At either end of a toy's turning shaft, a small clamp closes the ring's socket from below, holds the 4 mm metal sleeve in it and presses a 0.15 mm solder tag against the sleeve, through which 0.16 A flows for the toy's life. Zero is the cross screw's axis, on the clamp's lower face: the socket is 4.1 mm wide and runs from 4.3 mm on the inner side to 8.2 mm on the outer, the 1.4 mm cross screw goes up through sleeve and shaft, and a second one enters a boss, level with the tag's underside, 6 mm outward and 0.6 mm to the side. When the shaft's clutch slips, the cross screw pushes sideways with up to 12 N. The yearly number is 400,000.

The contact lasts only as long as the squeeze on it, and a plain plastic would creep and let it go slack. The clamp is therefore moulded in nylon with 30 % glass.

It is a flat bar, 12.3 mm long, 3.9 mm wide and 1.1 mm thick. One face can stay flat, because the boss ends level with the tag. The cross screw pulls right under the sleeve, so its force goes straight into the contact, and the second screw keeps the outer end from lifting.

The bar fills the socket with 0.1 mm to spare on each side, so the 12 N sideways passes into the socket's wall. On the screw hole that is 12 / (1.4 x 1.1) = 8 MPa.

Both holes are 1.6 mm, free on the screws, so that the threads pull only in the parts above. The sides lean by 1 degree for the mould, and the corners are rounded by 0.4 mm.

The part in CadQuery (millimetres):

```python
"""Bracket clamp. Closes a socket from below, holds the shaft in it and presses the contact on the sleeve; its origin lies on the cross screw's axis, in the clamp's lower face, so the tag's underside is at z = CLAMP_T; x points outward"""

import cadquery as cq

CLEAR = 1.6
SLEEVE_D = 4
HOOP_R = 70
HOOP_W = 3
SOCKET_FROM = 54.5
CROSS_X = 58.8
BRACKET_SCREW = (64.8, 0.6)
CLAMP_T = 1.1

x0, x1 = SOCKET_FROM + 0.1 - CROSS_X, HOOP_R - HOOP_W - 0.1 - CROSS_X
outline = (
    cq.Sketch()
    .push([((x0 + x1) / 2, 0)])
    .rect(x1 - x0, SLEEVE_D - 0.1)
    .reset()
    .vertices()
    .fillet(0.4)
)
clamp = (
    cq.Workplane("XY")
    .placeSketch(outline)
    .extrude(CLAMP_T, taper=1)
    .faces(">Z")
    .workplane(origin=(0, 0, 0))
    .pushPoints([(0, 0), (BRACKET_SCREW[0] - CROSS_X, BRACKET_SCREW[1])])
    .hole(CLEAR)
)

result = clamp
```
